This cage keeps walls off the four 80 mm propellers of an indoor quadcopter and is also what the aircraft lands on. Measured from the floor and the aircraft's upright axis, the rotor axes stand at (±50, ±50) mm and the propellers turn between z = 34 and 42, with blade tips near z = 39. The cage sits on a 2 mm frame whose top is at z = 52; at each rotor four M2 motor threads, 2 mm deep, start at z = 50 on a 9 mm circle, at 45° to the diagonal arm. A diffuser of 28.1 mm greatest radius hangs on the axis down to z = 4 and is fitted from below. The aircraft weighs 138 g, lands at 0.4 m/s and may brush a wall at 1 m/s; everything must stay within 220 x 220 mm, in halls at 5 to 45 °C, and 5,000 are needed a year.

The cage has to be light, springy and tough, and 5,000 a year pays for a mould, so I make it in one piece in glass-filled nylon. One hoop, 3.1 by 2.5 mm, runs round all four rotors at 46 mm radius, about 4.4 mm outside the blade tips. Between rotors it dips inward, and there four ribbed legs run down to flat feet and a ring. The ring's opening is just under 60 mm, so the 56.2 mm diffuser passes.

Eight arched struts, 2.3 mm wide over most of their length, tie the hoop to pads on the frame and pass about 10 mm above the blade tips. A spine along the back stiffens each one. The pads are 2 mm thick with heads sunk 1 mm, so an M2 x 5 screw goes through pad and frame and fills the 2 mm of motor thread. The upper faces of ring, legs and hoop lie on one turned surface, where the mould parts.

The part in build123d (millimetres):

```python
"""Guard."""

import math
from build123d import *

MOTOR_PITCH = 100
ARM_REACH = MOTOR_PITCH / math.sqrt(2)
ARM_ANGLES = (225, 135, 45, 315)  # rotors 1 to 4
Z_FRAME = 50  # underside of the frame
FRAME_T = 2
Z_DECK = Z_FRAME + FRAME_T
M2_CLEAR = 2.2
LOBE_R, WAIST_R = 46, 22
HOOP_TOP = ((72.6, 44.7), (95, 41.8), (120, 35.9))  # radius and height of the hoop's upper face
HOOP_W, HOOP_DEPTH, HOOP_LAND = 3.1, 2.5, 1.3
PIP_D = 1.2
PIPS = ((15, 3.2), (67, 2.6), (74, 3.3), (81, 2.6))  # angle from the arm, depth under the hoop's top
RING_R, RING_W, RING_T, Z_RING = 31.3, 2.8, 2.5, 3
LEG_FACE = ((46, Z_RING), (54, 3.7), (60, 7), (65, 13.5), (68.6, 22.5), (71.1, 33), HOOP_TOP[0])
LEG_W, LEG_T, LEG_RIB_W = 3.3, 1.1, 1.4
LEG_BLEND = (1.2, 2.6)  # flare into ring and hoop: width a side, length
LEG_RIB = ((0, 2), (0.12, 2.4), (0.24, 3.2), (0.34, 4), (0.46, 3.2), (0.6, 2.5), (1, 2.2))  # depth along the leg
STRUT_ANGLE = 74
STRUT_FACE = ((5.5, 52.2), (20, 52.6), (32, 52.5), (39, 50.7), (42.8, 46.8), (44.3, 41.2))  # underside, from the motor's axis
STRUT_SECTION = ((0, 2.3, 1.6, 0.2), (0.3, 2.3, 1.7, 0.3), (0.8, 2.3, 1.9, 0.5), (0.9, 2.8, 2, 0.6), (1, 5.2, 2.2, 0.8))  # width, depth and spine along the strut
SPINE_W = 1
PAD_T, PAD_LOBE_R, PAD_BLEND = 2, 3.8, 1.2
HEAD_WIDE = 4
HEAD_NARROW = 3.5
HEAD_H = 1
PLAY = 0.1
MOTOR_CIRCLE = 9


def polar(radius, angle, z=0, across=0):
    """A point at a radius and angle, moved across the radius to the left."""
    return Vector(radius, across, z).rotate(Axis.Z, angle)


def between(rows, t):
    """The sizes at t, from rows (t, size, ...)."""
    a, b = next((a, b) for a, b in zip(rows, rows[1:]) if t <= b[0] + 1e-9)
    return [p + (q - p) * (t - a[0]) / (b[0] - a[0]) for p, q in zip(a[1:], b[1:])]


def curve(points, tangents=None):
    """A smooth line through (radius, height) points, in the XZ plane."""
    return Edge.make_spline([Vector(r, 0, z) for r, z in points], tangents and [Vector(r, 0, z) for r, z in tangents])


def across(path, t):
    """The plane square to a path in XZ: x along -Y, y to the right of the way."""
    return Plane(path.position_at(t), x_dir=(0, -1, 0), z_dir=path.tangent_at(t))


def hoop_height(radius):
    return sum(z * math.prod((radius - q) / (r - q) for q, _ in HOOP_TOP if q != r) for r, z in HOOP_TOP)


def guard_bowl(reach=170, top=80):
    """The room above ring, legs and hoop, whose upper faces all lie on one turned surface."""
    with BuildPart() as bowl:
        with BuildSketch(Plane.XZ):
            with BuildLine():
                Spline(LEG_FACE, tangents=((1, 0), (0.1, 1)))
                ThreePointArc(HOOP_TOP)
                Polyline(HOOP_TOP[-1], (reach, HOOP_TOP[-1][1]), (reach, top), (0, top), (0, Z_RING), LEG_FACE[0])
            make_face()
        revolve(axis=Axis.Z)
    return bowl.part.rotate(Axis.Z, 20)


def hoop_quarter(steps=36):
    """From the tip of one lobe through the waist on +x to the next tip; it stands proud of the bowl."""
    half = MOTOR_PITCH / 2
    waist_x = half + math.sqrt((LOBE_R + WAIST_R) ** 2 - half ** 2)
    turn = math.atan2(half, waist_x - half)
    waist, lobe = WAIST_R * turn, LOBE_R * (turn + math.pi / 4)
    sections = []
    for k in range(steps + 1):
        s = (waist + lobe) * (2 * k / steps - 1)
        side = math.copysign(1, s)
        angle = -abs(s) / WAIST_R if abs(s) < waist else (abs(s) - waist) / LOBE_R - turn
        out = Vector(math.cos(angle), side * math.sin(angle))
        at = Vector(waist_x, 0) - out * WAIST_R if abs(s) < waist else Vector(half, side * half) + out * LOBE_R
        place = lambda n, z: at + out * n + Vector(0, 0, hoop_height(at.length) + z)
        w = HOOP_W / 2
        inner, outer = place(0.15 - w, 0.6 - HOOP_DEPTH), place(w - 0.08, -HOOP_LAND)
        belly = Edge.make_spline([inner, place(-0.5, -HOOP_DEPTH), place(0.7, 0.5 - HOOP_DEPTH), outer], parameters=[0, 1, 2, 3])
        sections.append(Wire([belly, *Wire.make_polygon([outer, place(w, 1), place(-w - 0.05, 1), inner], close=False).edges()]))
    return Solid.make_loft(sections)


def leg(steps=20, proud=1):
    """A strip with a rib outside, from the ring up to the waist on +x, that flares into both; it stands proud of the bowl."""
    face = curve(LEG_FACE, ((1, 0), (0.1, 1)))
    path = Wire([Edge.make_line((RING_R, 0, Z_RING), face @ 0), face, Edge.make_line(face @ 1, face @ 1 + (face % 1) * proud)])
    sections, (flare, run), ends = [], LEG_BLEND, [k / steps / 4 for k in range(8)]
    for t in ends + [k / steps for k in range(2, steps - 1)] + [1 - t for t in ends[::-1]]:
        depth, = between(LEG_RIB, t)
        clear = min(t * path.length - RING_W / 3, (1 - t) * path.length - proud - 0.6 * HOOP_DEPTH)  # of ring and hoop
        half = LEG_W / 2 + flare * min(max(1 - clear / run, 0), 1) ** 2
        side = [(half + 0.15, 0.6), (half - 0.25, -LEG_T), (LEG_RIB_W / 2, -LEG_T - 0.2), (LEG_RIB_W / 2 - 0.3, -depth)]
        plane = across(path, t)
        sections.append(Wire.make_polygon([plane.from_local_coords((x, -y)) for x, y in side + [(-x, y) for x, y in side[::-1]]]))
    return Solid.make_loft(sections)


def strut(sunk=0, steps=24):
    """An arch along +x from a motor's pad to its flared foot, flat below and round above, with a spine along its back."""
    path, sections = curve(STRUT_FACE), []
    for k in range(steps + 1):
        width, depth, spine = between(STRUT_SECTION, k / steps)
        plane, w = across(path, k / steps), width / 2
        place = lambda x, y: plane.from_local_coords((x, -y))
        flanks = [[place(side * w, 0.3), place(side * (0.7 * w + 0.3 * SPINE_W / 2), 0.7 * depth), place(side * SPINE_W / 2, depth)] for side in (1, -1)]
        ridge = Wire.make_polygon([flanks[0][-1], place(0.3 * SPINE_W, depth + spine), place(-0.3 * SPINE_W, depth + spine), flanks[1][-1]], close=False)
        sole = Wire.make_polygon([flanks[1][0], place(-w * (1.04 + sunk / 8), -sunk), place(w * (1.04 + sunk / 8), -sunk), flanks[0][0]], close=False)
        right, left = (Edge.make_spline(points, parameters=[0, 1, 2]) for points in (flanks[0], flanks[1][::-1]))
        sections.append(Wire([right, *ridge.edges(), left, *sole.edges()]))
    return Solid.make_loft(sections)


MOTOR_PLACES = [Rot(0, 0, angle) * Pos(ARM_REACH, 0, 0) for angle in ARM_ANGLES]  # x points outward along the arm
OUTER_SCREWS = [polar(MOTOR_CIRCLE / 2, angle) for angle in (45, -45)]
INNER_SCREWS = [polar(MOTOR_CIRCLE / 2, angle) for angle in (135, -135)]


def clover(lobe_radius, blend):
    """Four lobes round the motor's screws."""
    with BuildSketch() as lobes:
        Rectangle(MOTOR_CIRCLE * 0.8, MOTOR_CIRCLE * 0.8)
        with Locations(OUTER_SCREWS + INNER_SCREWS):
            Circle(lobe_radius)
        fillet([v for v in lobes.vertices() if min(abs(v.X), abs(v.Y)) < 1e-6 or math.hypot(v.X, v.Y) < MOTOR_CIRCLE / 2], blend)
    return lobes.sketch


def guard_pad():
    with BuildPart() as pad:
        extrude(clover(PAD_LOBE_R, PAD_BLEND), PAD_T)
        fillet(pad.edges().group_by(Axis.Z)[-1], 0.5)
        with Locations((0, 0, PAD_T)):
            for screws, head in ((OUTER_SCREWS, HEAD_WIDE), (INNER_SCREWS, HEAD_NARROW)):
                with Locations(screws):
                    CounterBoreHole(M2_CLEAR / 2, head / 2 + PLAY, HEAD_H)
    return pad.part


def guard_cage():
    """Ring, legs, hoop and pips before the bowl trims them."""
    with BuildPart() as cage:
        with BuildSketch(Plane.XZ) as section:
            with Locations((RING_R, Z_RING - RING_T)):
                Trapezoid(RING_W + 0.2, RING_T + 1, 86, rotation=180, align=(Align.CENTER, Align.MAX))
            fillet(section.vertices().group_by(Axis.Y)[0], 0.7)
        revolve(axis=Axis.Z)
        for piece in (hoop_quarter(), leg()):
            with PolarLocations(0, 4):
                add(piece)
        spots = [((place * Pos(polar(LOBE_R + 0.4, side * angle))).position, depth) for angle, depth in PIPS for place in MOTOR_PLACES for side in (1, -1)]
        add([Solid.make_cone(PIP_D / 2 - 0.15, PIP_D / 2 + 0.1, depth - 0.8, Plane((at.X, at.Y, hoop_height(at.length) - depth))) for at, depth in spots])
        split(bisect_by=Plane.XY)  # flat feet
    return cage.part


bowl = guard_bowl()
with BuildPart() as bridge:  # one pad with its two struts
    with Locations(MOTOR_PLACES[0]):
        with PolarLocations(0, 2, -STRUT_ANGLE, 2 * STRUT_ANGLE, endpoint=True):
            add(strut())
    add(bowl, mode=Mode.INTERSECT)
    with Locations(Pos(0, 0, Z_DECK) * MOTOR_PLACES[0]):
        add(guard_pad())
with BuildPart() as guard:
    add(guard_cage())
    add(bowl, mode=Mode.SUBTRACT)
    with PolarLocations(0, 4):
        add(bridge.part)

result = guard.part
```
